This piece closes the underside of a rack air probe's head, presses the cable against the cover's teeth and lets air through. In mm, x runs from the head's fixing end, z up from the rack post.

- Cover's recess: x 15.3 to 58.7, 12.4 wide, corners 1.5, narrowing 1° a side up to a shoulder at z 1.8, 0.7 wide. From the shoulder a ridge 0.5 wide points 0.35 down, to melt in an ultrasonic weld. Same plastic as this piece.
- Cover's cable notch: x 57.2 to 60, 7 wide at z 5, widening 1° a side downward.
- Cable: 6.6×2.3, jacket wall 0.7, leaving at centre height z 5.
- Cover's teeth: 8 wide, tips at z 5.8 (x 49.5, 52) and 4.3 (x 55.3).
- Cover's air slots: four, 1.5 wide, pitch 3.2, centred on x 31.
- Board fixings reach down to z 2.7.

The cable may be pulled outward with 20 N; gripping it pushes this piece off with about 50 N. Stay clear of the post. Dry air to 50 °C, V-0. We need 20,000 a year from two-half moulds.

A plate 1.5 mm thick against the shoulder leaves 0.3 mm clear of the post and 0.9 mm below the board's fixings. It has about 0.1 mm of play in the recess and is welded to the shoulder by ultrasound, which carries the 50 N without screws. The material is flame-retardant ABS, like the cover.

Three teeth stand opposite the cover's, with 1.6 mm between tips. On a 2.3 mm cable that is 0.35 mm of bite a side, half the jacket's wall, so the cores stay untouched. Each tooth is square toward the board, to meet an outward pull, and ramped toward the exit. The last is 1.5 mm lower, so the cable bends down and climbs again over a tongue that fills the notch up to z 3.85.

Four slots, 1.5 × 8 mm, face the cover's.

Plate, teeth and tongue all taper upward, so one mould half forms the whole piece and the other is flat.

The part in FreeCAD (millimetres):

```python
"""Base."""

import math

import FreeCAD as App
import Part
from FreeCAD import Vector

HEAD_L = 60
HEAD_W = 15
TAB_L = 14
VENTS, VENT_X, VENT_PITCH = 4, 31, 3.2
VENT_W = 1.5
WALL, PLAY, RIB_L, RIB_T, ROOT_R = 2, 0.1, 8, 1.1, 0.4
DRAFT = 1
SKIRT, BASE_Z, BASE_T = 1.3, 0.3, 1.5
SEAT_Z = BASE_Z + BASE_T
CABLE_W = 6.6
CABLE_T = 2.3
CABLE_Z = 5
DOG_LEG, BITE, TOOTH_LAND = 1.5, 0.35, 0.5
GRIPS = ((49.5, CABLE_Z), (52, CABLE_Z), (55.3, CABLE_Z - DOG_LEG))
NOTCH_W, TONGUE_X = CABLE_W + 4 * PLAY, HEAD_L - 2 * PLAY


def rectangle(x, z, length, width):
    dx, dy = length / 2, width / 2
    corners = [
        Vector(x - dx, -dy, z),
        Vector(x + dx, -dy, z),
        Vector(x + dx, dy, z),
        Vector(x - dx, dy, z),
    ]
    return Part.makePolygon(corners + corners[:1])


def rounded_rectangle(x, z, length, width, radius):
    dx, dy = length / 2 - radius, width / 2 - radius
    arcs = [
        Part.makeCircle(radius, Vector(x + i * dx, j * dy, z), Vector(0, 0, 1), a, a + 90)
        for i, j, a in ((1, 1, 0), (-1, 1, 90), (-1, -1, 180), (1, -1, 270))
    ]
    edges = []
    for arc, following in zip(arcs, arcs[1:] + arcs[:1]):
        start = arc.valueAt(arc.LastParameter)
        end = following.valueAt(following.FirstParameter)
        edges += [arc, Part.makeLine(start, end)]
    return Part.Wire(edges)


def plan(inset, z):
    """The outline of the head behind its tab, an inset within the cover's walls."""
    return rounded_rectangle(
        (TAB_L + HEAD_L) / 2,
        z,
        HEAD_L - TAB_L - 2 * inset,
        HEAD_W - 2 * inset,
        WALL + 2 * ROOT_R - inset,
    )


def tooth(x, z):
    """A lower saw tooth on its rib: square to the pull, ramped toward the cable's exit."""
    ramp = RIB_T - TOOTH_LAND
    tip = z - (CABLE_T / 2 - BITE)
    height = tip - SEAT_Z
    spread = 2 * height * math.tan(math.radians(DRAFT / 2))
    rib = Part.makeLoft(
        [
            rectangle(x, SEAT_Z, RIB_T + spread, RIB_L + spread),
            rectangle(x, tip, RIB_T, RIB_L),
        ],
        True,
        True,
    )
    exit_edge = max(
        rib.Edges, key=lambda e: (round(e.CenterOfMass.z, 6), e.CenterOfMass.x)
    )
    return rib.makeChamfer(ramp, [exit_edge])


# The plate that shuts the cover from below
lean = BASE_T * math.tan(math.radians(DRAFT))
base = Part.makeLoft(
    [plan(SKIRT + PLAY, BASE_Z), plan(SKIRT + PLAY + lean, SEAT_Z)], True, True
)

# Vents opposite the cover's let air through the head
vents = []
for i in range(VENTS):
    x = VENT_X + (i - (VENTS - 1) / 2) * VENT_PITCH
    lower = rounded_rectangle(
        x, BASE_Z, VENT_W - 2 * lean, RIB_L - 2 * lean, ROOT_R - lean
    )
    upper = rounded_rectangle(x, SEAT_Z, VENT_W, RIB_L, ROOT_R)
    vents.append(Part.makeLoft([lower, upper], True, True))
base = base.cut(vents)

# Tongue that closes the notch under the cable
tongue_top = CABLE_Z - CABLE_T / 2
tongue_lean = (tongue_top - BASE_Z) * math.tan(math.radians(DRAFT))
tongue_mid = TONGUE_X - BASE_T / 2
tongue = Part.makeLoft(
    [
        rectangle(tongue_mid, BASE_Z, BASE_T, NOTCH_W - PLAY),
        rectangle(
            tongue_mid,
            tongue_top,
            BASE_T - 2 * tongue_lean,
            NOTCH_W - PLAY - 2 * tongue_lean,
        ),
    ],
    True,
    True,
)
tongue_edges = [
    e
    for e in tongue.Edges
    if abs(e.CenterOfMass.z - tongue_top) < 1e-4 and abs(e.CenterOfMass.y) < 1e-4
]
tongue = tongue.makeFillet(ROOT_R, tongue_edges)
base = base.fuse(tongue).removeSplitter()

for x, z in GRIPS:
    base = base.fuse(tooth(x, z)).removeSplitter()

# The edges where the ribs stand on the plate
root_box = App.BoundBox(
    GRIPS[0][0] - RIB_T, -RIB_L, SEAT_Z - PLAY,
    GRIPS[-1][0] + RIB_T, RIB_L, SEAT_Z + PLAY,
)
rib_roots = [e for e in base.Edges if root_box.isInside(e.CenterOfMass)]
result = base.makeFillet(ROOT_R / 2, rib_roots)
Part.show(result)
```
